Design the shaft of an 8,000 rpm servo motor, 10,000 a year. Positions run rearward from the mounting face. The output end is 9 mm across and its tip stands 20 mm ahead of that face, with a 3 x 3 x 13 key and an M3 end thread. It takes 200 N sideways at its middle, 100 N axially and 4 N m. A seal may run on a 12 mm track ahead of the front bearing, 12 mm bore, at 8 to 18 mm. The rotor pack, 14 mm bore but 13.98 mm in the 3 mm brass plate at each end, sits at 25.4 to 106.4 mm, and a brake hub, 12.5 mm bore, at 115.5 to 122.5 mm. A fixed brake body with a 14 mm bore spans 126 to 147.5 mm. The rear bearing, 10 mm bore, is at 154 to 162 mm. An encoder's hub has an 8 mm bore that bottoms at 179 mm, and an M4 bolt holds it.

At the front bearing's middle, 200 N × 23 mm on 12 mm diameter gives 27 MPa of bending. Beside the keyway a 7.2 mm round still fits, and 4 N m twists that to 55 MPa, somewhat more round the end thread. Plain C45 carries both, so I turn it from bar and grind the seats. It is too soft for a seal, though: at 8,000 rpm the lip rubs at 5 m/s and would wear a groove. So on every shaft the track ahead of the front bearing is induction-hardened to 55 HRC before I grind it, and any of the motors can take a seal.

A 16 mm collar between front bearing and rotor pack gives both a shoulder. From there every step gets smaller toward the rear, so pack, brake hub, rear bearing and encoder all slide on from the tail. Press seats are 0.02 mm over the bore for pack and hub, 0.04 mm for the pack's brass end plates, and 0.01 mm for the bearings. The tail is 0.02 mm under, so the encoder slips on.

Inside the brake body the shaft is 12 mm, 1 mm clear all round. The keyway is 1.8 mm deep and open at the end. A 0.6 mm fillet eases the step behind the output end, where bending reaches nearly 50 MPa. It peaks behind the front bearing, at 18 mm, where 26 MPa meets the collar. Left sharp, the corner there could triple that. A 0.4 mm radius holds the peak to about 56 MPa, which C45 carries, and clears the 0.6 mm corner of a 6201 bearing. Both ends have tapped centre holes, which also serve for grinding.

The model, in build123d:

```python
"""Shaft."""

from build123d import *

LEAD_IN, EDGE_BREAK = 0.5, 0.3
PRESS = 0.02
BEARING_PRESS = 0.01
FRONT_BEARING, FRONT_BEARING_AT = (12, 32, 10), 8
FRONT_BEARING_FILLET = 0.4  # clears the bearing's own corner of 0.6
STACK_AT = 28.4
BALANCE_T = 3
END_D, END_L, END_SHOULDER_AT, END_FILLET = 9, 20, -0.8, 0.6
KEY_W, KEYWAY_W, KEYWAY_DEPTH, KEYWAY_L = 3, 2.98, 1.8, 14
END_THREAD, END_DRILL, END_CENTRE_D = 9, 11.5, 4.6
COLLAR_D, CORE_SEAT_D, BRAKE_SEAT_D, NECK_D, TAIL_D = 16, 14, 12.5, 12, 8
REAR_BEARING, REAR_BEARING_AT = (10, 26, 8), 154
TAIL_AT, TAIL_END_AT, TAIL_THREAD, TAIL_DRILL, TAIL_CENTRE_D = 163, 179, 10, 13, 5
BRAKE_AT = 126
BRAKE_HUB_AT = 115.5
UP = (Align.CENTER, Align.CENTER, Align.MIN)


def circles(part, d, *heights):
    """The round edges of that diameter at those heights."""
    return [e for e in part.edges().filter_by(GeomType.CIRCLE)
            if abs(2 * e.radius - d) < 0.005 and any(abs(e.arc_center.Z - z) < 0.005 for z in heights)]


SHAFT_STEPS = [(END_D, -END_L, END_SHOULDER_AT),
               (FRONT_BEARING[0] + BEARING_PRESS, END_SHOULDER_AT, FRONT_BEARING_AT + FRONT_BEARING[2]),  # ahead of the bearing, a seal's track: 55 HRC
               (COLLAR_D, FRONT_BEARING_AT + FRONT_BEARING[2], STACK_AT - BALANCE_T),
               (CORE_SEAT_D + PRESS, STACK_AT - BALANCE_T, BRAKE_HUB_AT),
               (BRAKE_SEAT_D + PRESS, BRAKE_HUB_AT, BRAKE_AT),
               (NECK_D, BRAKE_AT, REAR_BEARING_AT),
               (REAR_BEARING[0] + BEARING_PRESS, REAR_BEARING_AT, TAIL_AT),
               (TAIL_D - 0.02, TAIL_AT, TAIL_END_AT)]
SHAFT_CHAMFERS = (LEAD_IN, EDGE_BREAK, 0, EDGE_BREAK, (BRAKE_SEAT_D + PRESS - NECK_D) / 2 - 0.01, 0, EDGE_BREAK, EDGE_BREAK)

with BuildPart() as shaft:
    for d, start, end in SHAFT_STEPS:
        with Locations((0, 0, start)):
            Cylinder(d / 2, end - start, align=UP)
    for (d, start, end), size in zip(SHAFT_STEPS, SHAFT_CHAMFERS):
        if size:
            chamfer(circles(shaft, d, start if start < 0 else end), size)
    fillet(circles(shaft, END_D, END_SHOULDER_AT), END_FILLET)
    fillet(circles(shaft, FRONT_BEARING[0] + BEARING_PRESS, FRONT_BEARING_AT + FRONT_BEARING[2]), FRONT_BEARING_FILLET)
    for end, thread, core, depth, drilled, mouth in ((Plane((0, 0, -END_L), z_dir=(0, 0, -1)), 3, 2.5, END_THREAD, END_DRILL, END_CENTRE_D),
                                                     (Plane.XY.offset(TAIL_END_AT), 4, 3.3, TAIL_THREAD, TAIL_DRILL, TAIL_CENTRE_D)):
        with Locations(end):  # tapped centre hole with a 60 degree cone
            CounterSinkHole(thread / 2, mouth / 2, depth, 60)
            Hole(core / 2, drilled)
    with BuildSketch(Plane.XZ.offset(END_D / 2 - KEYWAY_DEPTH)):
        with Locations((0, -END_L)):
            SlotCenterToCenter(2 * KEYWAY_L, KEYWAY_W, rotation=90)
    extrude(amount=KEY_W, mode=Mode.SUBTRACT)

result = shaft.part
```
